- Guests pull open a delivery robot's locker door by this, often with wet or gloved hands.
- Mounts on the outside of a 2 mm aluminium door skin, by two M5 screws from inside, 100 apart on an upright line.
- The line is 46.5 from the door's free edge.
- Must not stand out more than 41 mm, or it would be wider than the robot's wheels.
- Worst load: a pull of 300 N at the middle while the door is locked.
- Bushes and passing clothes must not catch on it.
- Sun, rain, -10 to 40 °C.
- 120 a year.

A closed loop gives a grip from either side and has no free end to catch. 120 a year are too few for a mould, so I print it in PA12 powder, tumble it smooth and dye it black; a scratch then shows less than in paint.

It is 125 long, 16 wide and 40 proud, 1 inside the wheels' line. The space for fingers is 28 deep and 66 to 78 long. In a winter glove a finger is about 25 thick: a handle 33 proud would leave it only 21, which is 4 too shallow. The outer bar is 8 thick: 300 x 66/8 on 157 mm³ is about 16 MPa, well within the nylon's strength.

Both ends slope, so that branches slide off, and a chamfer of 1.5 eases the edges on both sides. For that the handle must lie level: on the brief's upright line the slopes would lie above and below, and as the robot drives, bushes and clothes would meet the flat side, and could catch in the open loop. So I ask the door's designer to move its two holes to a level line at the same middle height, 40 and 140 from the free edge; then a slope leads whichever way the robot drives. A sole of 4 joins the two feet, so the pull can't draw them together. The feet are solid round holes of 6 x 10 for melted-in M5 inserts, since threads in bare nylon would wear.

The part in FreeCAD (millimetres):

```python
"""Handle. The origin is on the door's outer face, midway between the screws; y runs along their line, which is level, z out of the door."""

import FreeCAD as App
import Part
from FreeCAD import Vector

SIDES = (1, -1)  # the handle's two ends
HANDLE_L = 125
HANDLE_GRIP = 84
HANDLE_OUT = 40  # leaves 28 for a gloved finger
HANDLE_W = 16
HANDLE_BAR = 8
HANDLE_SOLE = 4
HANDLE_GAP = 72
HANDLE_PITCH = 100


def outline(points):
    """A polygon in y and z, on the handle's low x side."""
    corners = [Vector(-HANDLE_W / 2, y, z) for y, z in points]
    return Part.Face(Part.makePolygon(corners + corners[:1]))


def both_sides(points):
    """Half an outline and its mirror image in x."""
    return points + [(-x, y) for x, y in points[::-1]]


width = Vector(HANDLE_W, 0, 0)
handle = outline(both_sides([(HANDLE_L / 2, 0), (HANDLE_L / 2, 5), (HANDLE_GRIP / 2, HANDLE_OUT)])).extrude(width)
gap = outline(both_sides([(HANDLE_GAP / 2 + 3, HANDLE_SOLE), (HANDLE_GAP / 2 - 3, HANDLE_OUT - HANDLE_BAR)])).extrude(width)
handle = handle.cut(gap)
handle = handle.makeChamfer(1.5, [e for e in handle.Edges if e.CenterOfMass.z > 0.1 and abs(e.CenterOfMass.x) > 1])
for s in SIDES:
    handle = handle.cut(Part.makeCylinder(6 / 2, 10, Vector(0, s * HANDLE_PITCH / 2, 0)))

result = handle
Part.show(result)
```
